At some skimmer weirs the pool hose has to leave at 45 degrees. The elbow for this comes in two pieces, and yours is the lower one with the bend.

The datum is the point where the two axes cross. Downward, the leg wedges into an adapter whose seat is 43 mm across at the mouth, narrows 1:20 and is 18 mm deep. At other weirs the same leg must take a male hose cuff inside it, 36.5 mm at the tip with a 1:20 taper.

Along the slanted axis the upper leg starts 11 mm from the datum. It is 41.5 mm outside, with a cone inside that narrows from 39.8 to 39 mm over 4 mm. That is its size once welded; it is moulded tighter by the melt allowance. The two are joined for good and must be airtight at 0.5 bar of vacuum.

Our moulds draw cores only in line or square, never at 45 degrees. Chlorine and sun apply.

The mould decides where this piece stops. Its slanted end runs only 15.5 mm from the datum, short enough for a core to leave straight up, in line with the lower leg. A second core draws down out of the socket.

It is moulded in PP, which stands chlorine and welds well. Plain PP turns brittle in the sun, so the grade must be UV-stabilised. The slanted end is a round cone that matches the upper leg's, so the two can be spin welded against a shoulder.

The lower leg is 46 mm long and 41.5 mm across. Seven fine ribs stand on it, with crests on a 1:20 taper from 42.4 mm at the end. They meet the adapter's 43 mm mouth when the leg is 12 mm in, and 6 mm remain for wedging.

Inside, the socket has the hose's own taper and stops a male cuff at 28 mm. The wall is 1.8 mm near the mouth, where 0.5 bar causes only about 0.5 MPa.

CAD program (build123d, mm):

```python
"""Elbow lower leg. This shop's moulds draw their cores only in line or square to each other, so the upper leg is moulded apart and spin welded on"""

import math
from functools import cache
from build123d import *

DRAFT = 1
SLOPE = math.tan(math.radians(DRAFT))
CUFF_TIP_D = 36.5
CUFF_TAPER = 1 / 20
CUFF_SEAT = 28
ELBOW_ANGLE = 45
ELBOW_LEG = 46
ELBOW_D = 41.5
ELBOW_SEAM, ELBOW_LAP, ELBOW_LAP_R = 11, 4.5, (19.9, 19.5)  # the welded lap: its start and length along the slanted axis, and its radii at the shoulder and near the end
ELBOW_SLANT = Rot(0, ELBOW_ANGLE, 0)
ELBOW_TIP_D, ELBOW_RIBS = 42.4, [27.2 - 4.2 * k for k in range(7)]  # the fine ribs' crests lie on a 1:20 taper too, which has this size at the leg's end


def flat(points):
    return Face(Wire.make_polygon(points))


def turned(points):
    """A solid of revolution about Z from (radius, height) points."""
    return Solid.revolve(flat([(r, 0, z) for r, z in points]), 360, Axis.Z)


def cuff_r(run):
    """The radius of the hose taper, so far from a male end's tip."""
    return (CUFF_TIP_D + run * CUFF_TAPER) / 2


def round_ended(points):
    """A solid of revolution about Z from (radius, height) points that run from height 0, closed there by a half ball."""
    radius, end = points[0][0], points[-1][1]
    pole = (0, -math.copysign(radius, end))
    with BuildPart() as solid:
        with BuildSketch(Plane.XZ):
            with BuildLine():
                Polyline(*points, (0, end), pole)
                TangentArc(pole, points[0], tangent=(1, 0))
            make_face()
        revolve(axis=Axis.Z)
    return solid.part


def rib_r(run):
    """The radius over the elbow's fine ribs, so far from the leg's end."""
    return (ELBOW_TIP_D + run * CUFF_TAPER) / 2


def elbow_socket(start, seat=CUFF_SEAT):
    """A socket for the 38 mm hose taper as (radius, distance from the bend) points."""
    return [*((cuff_r(seat - ELBOW_LEG + d), d) for d in (start, ELBOW_LEG - 0.5)), (cuff_r(seat) + 0.4, ELBOW_LEG)]


@cache
def elbow_skin():
    """The lower leg with its fine ribs, the round bend, and the spigot for the upper leg."""
    r, mitre = ELBOW_D / 2, Plane.XY.rotated((0, ELBOW_ANGLE / 2, 0))
    ribs = []
    for run in ELBOW_RIBS:
        z = run - ELBOW_LEG
        ribs += [(r, z + 1.6), (rib_r(run + 0.5), z + 0.5), (rib_r(run - 0.5), z - 0.5), (r, z - 1.6)]
    spigot = [(r, ELBOW_SEAM), (ELBOW_LAP_R[0], ELBOW_SEAM + 0.1), (ELBOW_LAP_R[1], ELBOW_SEAM + ELBOW_LAP - 0.5), (ELBOW_LAP_R[1] - 0.4, ELBOW_SEAM + ELBOW_LAP)]
    with BuildPart() as skin:
        add(round_ended([(r, 0), *ribs, (r, -ELBOW_LEG)]).split(mitre, Keep.BOTTOM))
        add(round_ended([(r, 0), *spigot]).moved(ELBOW_SLANT).split(mitre, Keep.TOP))
    return skin.part


@cache
def elbow_rooms():
    """The socket, which runs up to the roof of the bend, and the rest of the way out through the spigot."""
    end = ELBOW_SEAM + ELBOW_LAP
    bore = elbow_socket(end)[0][0]
    bend = round_ended([(bore, 0), (bore, end)]).moved(ELBOW_SLANT)
    with BuildPart() as socket:
        add([bend, turned([(0, 0), (ELBOW_D, 0), (ELBOW_D, -ELBOW_LEG), (0, -ELBOW_LEG)])])
        add(turned([(0, 30), *((r, -d) for r, d in elbow_socket(-30)), (0, -ELBOW_LEG)]), mode=Mode.INTERSECT)
    with BuildPart() as outlet:
        loft([Face(Wire.make_circle(bore - 0.1 - drop * SLOPE)).moved(Pos(0, 0, -drop) * ELBOW_SLANT * Pos(0, 0, end)) for drop in (0, 30)], ruled=True)
        add(bend, mode=Mode.INTERSECT)
        add(socket.part, mode=Mode.SUBTRACT)
    return socket.part, outlet.part


with BuildPart() as leg:
    add(elbow_skin())
    for room in elbow_rooms():
        add(room, mode=Mode.SUBTRACT)

result = leg.part
```
